Design the right-hand driving screw and its shafts for a dry vacuum pump. It turns at 3,500 rpm, 144 mm from a left-hand mate, never touching. The pair takes in 4.2 litres a turn; gas work with the inlet shut must stay under 12 kW.

The chamber is 570 mm long, with 208.2 mm bores under a 0.05 mm lining. The screw's discharge face, our datum, stands 0.3 mm off the end plate. Toward the motor:

- 0 to 70.3 mm: sleeve, seal collar and shim, 50 bore, which the nut clamps between screw and bearing
- 70.3 to 114.7 mm: 50 mm bearing, fixed axially, then an M50 x 1.5 nut
- 131.3 to 174.3: gear, 45 bore, gripped by a locking assembly without a key
- 218.3 to 236.3: 40 mm bearing, circlip
- 243 to 273: 38 mm seal
- 316.3 to 366.3: 35 mm coupling hub, key 10 x 8 x 40

Toward the inlet: sleeves, 50 bore, from the screw to 615.7; 50 mm roller bearing at 615.7 to 635.7, same nut.

Torque peaks at 100 N·m. Solvent vapour; rotor 150 K above housing. Fifty yearly.

Gas work decides the thread. A constant 170 mm lead would take 0.245 m³/s x 101.3 kPa = 24.8 kW. Letting the lead fall to 80 mm cuts that to 24.8 x 80 / 170 = 11.7 kW.

The screw is 568 mm long. From the fixed bearing's middle to the inlet face it grows 660 x 12e-6 x 150 = 1.2 mm, into 1.6 mm between the coats. The radius grows 0.19 mm, so the bare tips measure 207.3 mm at the discharge face. That leaves 0.35 mm cold over both coats.

Between the two leads lies half a turn of 120 mm lead, which sets the two lead changes opposite each other. Stepped pockets of four 50 mm bores in each end face balance the rest.

Screw and shafts are one GJS-600 casting, turned, then five-axis milled; the single open thread lets the cutter in. Seats are ground, and a 0.05 mm coat protects the screw.

The part in build123d (millimetres):

```python
"""Drive rotor.

The screw's discharge face is z = 0, and the inlet lies toward +z.
Sizes named _X are stations along the skid, where that face stands at 1000.3.
"""

import math
from functools import cache
from itertools import pairwise
from build123d import *

UP = (0, 0, 1)
DOWN = (0, 0, -1)
FAR = (0, 1, 0)
FRONT = (-1, 0, 0)
REAR = (1, 0, 0)
CUT = Mode.SUBTRACT
NPT_14, NPT_12, NPT_34 = 13.7, 21.3, 26.7  # ASME B1.20.1: 1/4, 1/2 and 3/4 in
R_14, R_12, R_114 = 13.16, 20.96, 41.91  # ISO 7-1, R in Rp: 1/4, 1/2 and 1 1/4 in
FILLER_THREAD = 30  # M30 x 1.5
UNC_12 = 12.7  # 1/2-13 UNC
PITCH = {4: 0.7, 5: 0.8, 6: 1, 8: 1.25, 10: 1.5, 12: 1.75, 14: 2, 16: 2, UNC_12: 1.954,
         NPT_14: 1.411, NPT_12: 1.814, NPT_34: 1.814, R_14: 1.337, R_12: 1.814, R_114: 2.309, FILLER_THREAD: 1.5}
TAP_DRILL = {R_14: 11.5, R_12: 18.75, R_114: 39.5}
DRILL_POINT = 0.3  # its height in diameters
DOWEL_SLOT_L = 14
PRESS = 0.015
LEAD_IN = 1
UNDERCUT = (2.5, 0.3, 0.8)  # DIN 509 E where a ground seat ends: width, depth, radius
CENTRES = 144
HALF = CENTRES / 2
MOTOR_X = 513
FRONT_X = 1000
ROTOR_R = 104
ROOT_R = CENTRES - ROTOR_R
LEADS = ((80, 230), (120, 60), (170, 278))  # lead and length, from the discharge end; the two changes of lead lie half a turn apart and balance each other
ROTOR_L = sum(length for _, length in LEADS)
BORE_D = 208.2
COAT = 0.05  # on each face of the gas side; pieces are drawn bare
TIP_GAPS = (0.35, 0.3)  # cold, over the coats, at the discharge face and along the inlet lead; a rotor at 180 C takes up 0.2, its bow 0.03 and the fits 0.05
TAPER_L = ROTOR_L - LEADS[-1][1]
TIP_RADII = [BORE_D / 2 - 2 * COAT - gap for gap in TIP_GAPS]
RADIAL_RELIEF, FLANK_RELIEF = 0.15 + COAT, 0.6  # mm, degrees; crest to root is 0.45 at the discharge end, and 0.18 when hot
END_GAP = 0.2 + 2 * COAT
HEAVY_SIDE = 271  # the tooth's angle at the discharge face
BALANCE_D, BALANCE_R, BALANCE_BORES, BALANCE_STEP = 50, 71, 4, 30
BALANCE_POCKETS = {1: ((46, 19.2), (39.8, 34)), -1: ((44.5, 18), (41.3, 36.9))}  # by hand of screw, at discharge and inlet: wrap and depth of the first bore
ROTOR_X = FRONT_X + END_GAP
JOURNAL_D, GEAR_SEAT_D, OUTBOARD_D, SEAL_SHAFT_D, SHAFT_END_D = 50, 45, 40, 38, 35
LOCK_NUT_L = 11
TAB_SLOT = (7, 2.4)
CENTRE_TAP = (12, 28)  # in each shaft end, for the grinder's centre, a lifting eye and a puller
PUMP_KEY = (10, 8, 40, 5)
FIXED_X = 930
FIXED_L = 44.4
FIXED_PRESS = 0.01  # of the C4 play, about 0.03, this seat takes up 0.007, and an inner ring 20 K warmer than the outer 0.02; the lock nut clamps the ring
RETAINER_X = FIXED_X - FIXED_L
GEAR_SHOULDER_X = 869
OUTBOARD_X = 764
OUTBOARD_L = 18
CIRCLIP_GROOVE = (1.85, 37.5)
CIRCLIP_LAND = 4
HUB_L = 50
COUPLING_GAP = 26
FLOAT_X = 1616
FLOAT_L = 20
MOTOR_SHAFT_L = 95


def at(origin, way=UP, turn=0):
    """A place whose z points along way, turned about it."""
    across = FAR if abs(way[0]) > 0.5 else REAR
    return Plane(origin, x_dir=across, z_dir=way).location * Rot(0, 0, turn)


def polar(r, angle):
    return r * math.cos(math.radians(angle)), r * math.sin(math.radians(angle))


def rounds(places, way, d, length, mode=Mode.ADD):
    with Locations(*[at(place, way) for place in places]):
        Cylinder(d / 2, length, align=(Align.CENTER, Align.CENTER, Align.MIN), mode=mode)


def plain_hole(d, depth):
    return Solid.make_cylinder(d / 2, depth)


def tapped_hole(d, depth, drilled=None):
    return plain_hole(d, depth).fuse(plain_hole(core_size(d), core_depth(d, depth, drilled)))


def pointed_hole(d, depth):
    return plain_hole(d, depth).fuse(Solid.make_cone(d / 2, 0, DRILL_POINT * d, Plane.XY.offset(depth)))


def slotted_hole(width, depth):
    return Solid.extrude(slot(DOWEL_SLOT_L, width).face(), (0, 0, depth))


def hole_mouth(d, size):
    return Solid.make_cone(d / 2 + size, d / 2, size)


def cut_holes(table):
    """A hole table, cut as one feature; each row gives places, way, diameter and depth."""
    forms = {"tapped": tapped_hole, "pointed": pointed_hole, "slotted": slotted_hole, "led in": hole_mouth}
    add([at(place, way) * forms.get(kind, plain_hole)(*sizes) for kind, rows in table.items() for places, way, *sizes in rows for place in places], mode=CUT)


def core_size(d):
    return TAP_DRILL.get(d, d - PITCH[d])


def core_depth(d, tapped, drilled=None):
    """The core hole runs on for three pitches unless its depth is given."""
    return drilled or tapped + 3 * PITCH[d]


def disc(d, z0, z1, mode=Mode.ADD):
    rounds([(0, 0, z0)], UP, d, z1 - z0, mode)


def outline(*corners):
    """A polygon; a third number rounds that corner."""
    with BuildSketch() as sketch:
        with BuildLine():
            Polyline(*[corner[:2] for corner in corners], close=True)
        make_face()
        for u, v, radius in (corner for corner in corners if len(corner) == 3):
            fillet(sketch.vertices().sort_by_distance((u, v, 0))[0], radius)
    return sketch.sketch


def turned(*corners, mode=Mode.ADD):
    """A profile in r and z, revolved about z."""
    revolve(Plane.XZ * outline(*corners), Axis.Z, mode=mode)


def slot(length, width):
    with BuildSketch() as sketch:
        SlotOverall(length, width)
    return sketch.sketch


@cache
def rotor_flanks():
    """Radius and angle, across the axis, of the involute flank and of the hollow flank that the mate's tip traces"""
    def traced(t):
        x, y = CENTRES * math.cos(t) - ROTOR_R * math.cos(2 * t), CENTRES * math.sin(t) - ROTOR_R * math.sin(2 * t)
        return math.hypot(x, y), math.degrees(math.atan2(y, x))

    def involute(r):
        return math.degrees(math.sqrt((r / ROOT_R) ** 2 - 1) - math.acos(ROOT_R / r))

    def swing(r):
        return math.acos((CENTRES ** 2 + ROTOR_R ** 2 - r ** 2) / (2 * CENTRES * ROTOR_R))

    action = math.sqrt(CENTRES ** 2 - 4 * ROOT_R ** 2) - math.sqrt(ROTOR_R ** 2 - ROOT_R ** 2)
    form_r, root_end, beyond = math.hypot(ROOT_R, action), 180 - involute(ROTOR_R) + involute(HALF), ROTOR_R + 2
    foot = [(r, root_end - angle) for r, angle in (traced(swing(form_r) * k / 3) for k in range(3))]
    rise = [(r, 180 + involute(r) - involute(HALF)) for r in (form_r + (beyond - form_r) * (k / 6) ** 1.5 for k in range(7))]
    hollow = [traced(swing(beyond) * (k / 9) ** 1.3) for k in range(10)]
    return [[(r - RADIAL_RELIEF, angle + way * FLANK_RELIEF) for r, angle in flank] for flank, way in ((foot + rise, 1), (hollow, -1))]


def tip_radius(z):
    hot, cold = TIP_RADII
    return hot + (cold - hot) * min(1, z / TAPER_L)


def screw_stage(hand, lead, start, length):
    """A length of one lead: a turned blank less its groove; hand is 1 for a right-hand screw."""
    with BuildPart() as groove:
        with BuildSketch(Plane.XZ):
            with BuildLine():
                full, hollow = [Spline(*[(r, -hand * lead * angle / 360) for r, angle in flank]) for flank in rotor_flanks()]
                Line(full @ 0, hollow @ 0)
                Line(full @ 1, hollow @ 1)
            make_face()
        with BuildLine():
            Helix(lead, lead, HALF, lefthand=hand < 0)
        sweep(is_frenet=True)
    with BuildPart() as stage:
        revolve(Rot(0, 0, 110) * (Plane.XZ * outline((0, 0), (tip_radius(start), 0), (tip_radius(start + length), length), (0, length))), Axis.Z)
        for turn in range(-1 - (hand < 0), math.ceil(length / lead) + (hand > 0)):
            add(Location((0, 0, (turn + 0.2) * lead), (0, 0, hand * 72)) * groove.part, mode=CUT)
    return stage.part


def screw_body(hand):
    stages, z, angle = [], 0, 0
    for lead, length in LEADS:
        stages.append(Location((0, 0, z), (0, 0, angle)) * screw_stage(hand, lead, z, length))
        z, angle = z + length, angle + hand * 360 * length / lead
    return stages[0].fuse(*stages[1:], tol=0.02)


def balance_pockets(hand):
    """A stepped pocket of bores follows the tooth in from each end face, and cancels the thread's unbalance where it arises"""
    whole_wrap = sum(360 * length / lead for lead, length in LEADS)
    ends = ((0, 0, 1, LEADS[0][0]), (ROTOR_L, whole_wrap, -1, LEADS[-1][0]))
    for (z, wrap, inward, lead), (first, deep) in zip(ends, BALANCE_POCKETS[hand]):
        for turn in range(0, BALANCE_BORES * BALANCE_STEP, BALANCE_STEP):
            angle = HEAVY_SIDE + hand * (wrap + inward * (first + turn))
            yield [(*polar(BALANCE_R, angle), z)], (0, 0, inward), BALANCE_D, deep + lead * turn / 360


def shaft_end(steps, shoulder):
    """The profile of steps (diameter, x of its end) that run out from one face of the screw, each with a lead-in."""
    corners, start = [(0, shoulder)], shoulder
    for (d, x), (following, _) in zip(steps, [*steps[1:], (0, 0)]):
        end = x - ROTOR_X
        bevel = [(d / 2, end - math.copysign(0.8, end - start)), (d / 2 - 0.8, end)]
        corners += [(d / 2, start), *(bevel if following < d else [(d / 2, end)])]
        start = end
    return [*corners, (0, start)]


def key_seat(key, place, way, turn):
    width, _, length, deep = key
    extrude(at(place, way, turn) * slot(length, width), deep, both=True, mode=CUT)


PUMP_HUB_X = MOTOR_X + MOTOR_SHAFT_L + COUPLING_GAP
PUMP_KEY_SEAT = (-SHAFT_END_D / 2, 0, PUMP_HUB_X + HUB_L / 2 - ROTOR_X)
CIRCLIP_Z = OUTBOARD_X - CIRCLIP_GROOVE[0] - ROTOR_X
TAIL_X = FLOAT_X + FLOAT_L + LOCK_NUT_L + 4
FRONT_STEPS = [(JOURNAL_D + FIXED_PRESS, RETAINER_X + 2), (JOURNAL_D - 2.4, RETAINER_X - 1), (JOURNAL_D, GEAR_SHOULDER_X)]
TAIL_STEPS = [(JOURNAL_D + PRESS, FLOAT_X + FLOAT_L - 2), (JOURNAL_D - 2.4, FLOAT_X + FLOAT_L + 1), (JOURNAL_D, TAIL_X)]
DRIVE_STEPS = [*FRONT_STEPS, (GEAR_SEAT_D, OUTBOARD_X + OUTBOARD_L), (OUTBOARD_D + PRESS, ROTOR_X + CIRCLIP_Z - CIRCLIP_LAND),
               (SEAL_SHAFT_D, PUMP_HUB_X + HUB_L), (SHAFT_END_D, PUMP_HUB_X)]


def tab_slots():
    """The slot for each lock washer's tab runs from under the bearing out through the thread: its sizes as a key's, and its middle."""
    width, deep = TAB_SLOT
    for (_, start), _, (_, end) in (FRONT_STEPS, TAIL_STEPS):
        yield (width, deep, abs(end - start) + width, deep), (JOURNAL_D / 2, 0, (start + end) / 2 - ROTOR_X)


def shaft_undercuts(front_steps):
    """The grinding wheel's run-out at each shoulder beyond the lock nut, in r and z."""
    width, deep, _ = UNDERCUT
    for (_, shoulder), (d, _) in pairwise(front_steps[len(FRONT_STEPS) - 1:]):
        r, z = d / 2, shoulder - ROTOR_X
        yield (r + 1, z), (r, z), (r - deep, z - deep), (r - deep, z - width + 4 * deep), (r + 1, z - width - 4)


def rotor_holes(hand, front_steps):
    ends = (([(0, 0, front_steps[-1][1] - ROTOR_X)], UP), ([(0, 0, TAIL_X - ROTOR_X)], DOWN))
    return {"bored": list(balance_pockets(hand)), "tapped": [(*end, *CENTRE_TAP) for end in ends], "led in": [(*end, CENTRE_TAP[0], 2 * LEAD_IN) for end in ends]}


def screw_rotor(hand, front_steps):
    with BuildPart() as rotor:
        add(screw_body(hand))
        turned(*shaft_end(TAIL_STEPS, ROTOR_L))
        turned(*shaft_end(front_steps, 0))
        for corners in shaft_undercuts(front_steps):
            turned(*corners, mode=CUT)
        cut_holes(rotor_holes(hand, front_steps))
        for sizes, middle in tab_slots():
            key_seat(sizes, middle, FRONT, 90)
    return rotor.part


def ring(bore, outside, length, edge=0):
    with BuildPart() as part:
        disc(outside, 0, length)
        if edge:
            chamfer(part.edges().filter_by(GeomType.CIRCLE), edge)
        disc(bore, 0, length, CUT)
    return part.part


with BuildPart() as rotor:
    add(screw_rotor(1, DRIVE_STEPS))
    add(Pos(0, 0, CIRCLIP_Z) * ring(CIRCLIP_GROOVE[1], JOURNAL_D, CIRCLIP_GROOVE[0]), mode=CUT)
    key_seat(PUMP_KEY, PUMP_KEY_SEAT, REAR, 90)

result = rotor.part
```
